We need the fixed rail of a miniature linear guide, 200,000 a year. Heights count from the bed, sideways distances from the rail's mid-plane.

- Bed: a seat 200 mm long with ten M3 threads at 20 mm pitch. M3 x 8 cap screws (head 5.5 x 3 mm) must sit below the top. The rail is 9 mm wide and is pushed against a shoulder 1.5 mm high.
- Balls: one row of 2 mm balls each side, centres 4.9 out and 4.5 high. The carriage touches them at 45° above and below; the rail must do the same.
- Wire: 0.4 mm thick, running along each row at 3.65 out, 4.5 high. It must not touch the rail.
- Carriage: its roof is 6.9 high, and 6.7 in the plastic caps at its ends. It slides on and off at either end, with rubber wipers.

The carriage's steel block, 18.9 mm long, brings 2,550 N down or up, or 1,000 N sideways at 10 high. Expect fine dust and 80 °C.

Rolling contact under 2,550 N needs hard grooves, so I take bearing steel 100Cr6 at 60 HRC. The rail is sawn from a drawn profile, drilled, hardened and then ground. One section throughout lets the grinding wheel pass straight along.

Each groove is a Gothic arch of 1.08 mm radius, which gives the two 45° contacts. A channel 0.7 mm wide clears the wire by 0.15 mm on its flanks and 0.1 mm at its root.

A height of 6.5 mm stays 0.4 mm under the carriage's roof and 0.2 mm under its end caps. Counterbores 6 mm wide and 3.5 mm deep sink the heads by 0.5 mm and leave 5 mm of screw for the bed. They also leave only 0.35 mm of steel beside the wire channel, the rail's weakest place.

A shallow relief under the foot leaves two strips 2 mm wide to sit on the bed. With 7.5 mm beyond the end holes the length is 195 mm. Both ends are chamfered, and their grooves open in 60° cones, to lead in wipers and balls.

CAD program (FreeCAD, mm):

```python
"""Rail."""

import FreeCAD as App
import Part
from FreeCAD import Vector
from math import cos, radians, sin, sqrt, tan

RAIL_W, RAIL_H, RAIL_CHAMFER = 9, 6.5, 0.5
HOLE_PITCH, HOLE_D, CBORE_D, CBORE_DEPTH, CBORE_CHAMFER = 20, 3.5, 6, 3.5, 0.3
HOLES, END_DISTANCE, LEAD_IN = 10, 7.5, 0.3  # both ends of the rail
RAIL_L = (HOLES - 1) * HOLE_PITCH + 2 * END_DISTANCE
FOOT_RELIEF_W, FOOT_RELIEF_DEPTH = 4, 0.2
CHANNEL_W, CHANNEL_ROOT_Y = 0.7, 3.35  # clears the retainer wire; size 9 leaves a thin web at each counterbore
BALL_D, BALL_Y, BALL_Z = 2, 4.9, 4.5  # the balls are graded in micrometres to take up the play
ARCH_R, CONTACT_ANGLE = 0.54 * BALL_D, 45  # Gothic arch with four contacts a ball
ARCH_DY = (ARCH_R - BALL_D / 2) * cos(radians(CONTACT_ANGLE))
ARCH_DZ = (ARCH_R - BALL_D / 2) * sin(radians(CONTACT_ANGLE))
MOUTH_D, ENTRY_ANGLE = 2.4, 60  # lead-in at the ends of the raceways


def pair(span, height):
    """Two places of a cross-section, one on each side of the rail."""
    return [Vector(0, -span / 2, height), Vector(0, span / 2, height)]


def raceways(toward, stock):
    """Both Gothic arches, pointing into the rail (-1) or into the block (1)."""
    r = ARCH_R - stock
    tip = sqrt(r**2 - ARCH_DZ**2)
    left, right = Vector(0, -tip, 0), Vector(0, tip, 0)
    arch = Part.Face(Part.Wire([
        Part.Arc(left, Vector(0, 0, ARCH_DZ - r), right).toShape(),
        Part.Arc(right, Vector(0, 0, r - ARCH_DZ), left).toShape(),
    ]))
    return [arch.translated(p) for p in pair(2 * (BALL_Y - toward * ARCH_DY), BALL_Z)]


def channels():
    """Both slots for the retainer wire."""
    end = RAIL_W / 2 - CHANNEL_ROOT_Y
    r = CHANNEL_W / 2
    a, b = Vector(0, r - end, -r), Vector(0, end - r, -r)
    c, d = Vector(0, end - r, r), Vector(0, r - end, r)
    slot = Part.Face(Part.Wire([
        Part.LineSegment(a, b).toShape(),
        Part.Arc(b, Vector(0, end, 0), c).toShape(),
        Part.LineSegment(c, d).toShape(),
        Part.Arc(d, Vector(0, -end, 0), a).toShape(),
    ]))
    return [slot.translated(p) for p in pair(RAIL_W, BALL_Z)]


def foot_relief():
    """The shallow recess under the rail, with rounded inner corners."""
    w, h = FOOT_RELIEF_W / 2, FOOT_RELIEF_DEPTH
    r = FOOT_RELIEF_DEPTH / 2
    k = r * (1 - cos(radians(45)))
    a, b = Vector(0, -w, -RAIL_H), Vector(0, w, -RAIL_H)
    c, d = Vector(0, w, h - r), Vector(0, w - r, h)
    e, f = Vector(0, r - w, h), Vector(0, -w, h - r)
    return Part.Face(Part.Wire([
        Part.LineSegment(a, b).toShape(),
        Part.LineSegment(b, c).toShape(),
        Part.Arc(c, Vector(0, w - k, h - k), d).toShape(),
        Part.LineSegment(d, e).toShape(),
        Part.Arc(e, Vector(0, k - w, h - k), f).toShape(),
        Part.LineSegment(f, a).toShape(),
    ]))


def rail_section(stock=0):
    """The rail's cross-section, with stock on the faces that are ground."""
    w = RAIL_W / 2 + stock
    low, high = -stock, RAIL_H + stock
    c = RAIL_CHAMFER + 2 * stock
    section = Part.Face(Part.makePolygon([
        Vector(0, c - w, low), Vector(0, w - c, low),
        Vector(0, w, low + c), Vector(0, w, high - c),
        Vector(0, w - c, high), Vector(0, c - w, high),
        Vector(0, -w, high - c), Vector(0, -w, low + c),
        Vector(0, c - w, low),
    ]))
    for cutout in raceways(-1, stock) + channels() + [foot_relief()]:
        section = section.cut(cutout)
    return section.Faces[0]


rail = rail_section().translated(Vector(-RAIL_L / 2, 0, 0)).extrude(Vector(RAIL_L, 0, 0))

holes = []
for i in range(HOLES):
    x = (i - (HOLES - 1) / 2) * HOLE_PITCH
    hole = Part.makeCylinder(HOLE_D / 2, RAIL_H, Vector(x, 0, 0))
    cbore = Part.makeCylinder(CBORE_D / 2, CBORE_DEPTH, Vector(x, 0, RAIL_H - CBORE_DEPTH))
    holes.append(hole.fuse(cbore))
rail = rail.cut(holes).removeSplitter()
rims = [e for e in rail.Edges
        if isinstance(e.Curve, Part.Circle) and abs(e.CenterOfMass.z - RAIL_H) < 1e-4]
rail = rail.makeChamfer(CBORE_CHAMFER, rims)

# Lead-in for seals and balls on the top, sides and raceways of both ends
x, y, c = RAIL_L / 2, RAIL_W / 2 + LEAD_IN, 2 * LEAD_IN
plan = Part.Face(Part.makePolygon([
    Vector(c - x, -y, 0), Vector(x - c, -y, 0),
    Vector(x, c - y, 0), Vector(x, y - c, 0),
    Vector(x - c, y, 0), Vector(c - x, y, 0),
    Vector(-x, y - c, 0), Vector(-x, c - y, 0),
    Vector(c - x, -y, 0),
]))
rail = rail.common(plan.extrude(Vector(0, 0, RAIL_H))).removeSplitter()
top_ends = [e for e in rail.Edges
            if abs(e.CenterOfMass.z - RAIL_H) < 1e-4
            and abs(abs(e.CenterOfMass.x) - RAIL_L / 2) < 1e-4]
rail = rail.makeChamfer(LEAD_IN, top_ends)

mouth_depth = (MOUTH_D / 2 - BALL_D / 4) / tan(radians(ENTRY_ANGLE / 2))
mouths = []
for end in (-1, 1):
    for p in pair(2 * BALL_Y, BALL_Z):
        mouths.append(Part.makeCone(MOUTH_D / 2, BALL_D / 4, mouth_depth,
                                    p + Vector(end * RAIL_L / 2, 0, 0), Vector(-end, 0, 0)))
rail = rail.cut(mouths).removeSplitter()

result = rail
Part.show(result)
```
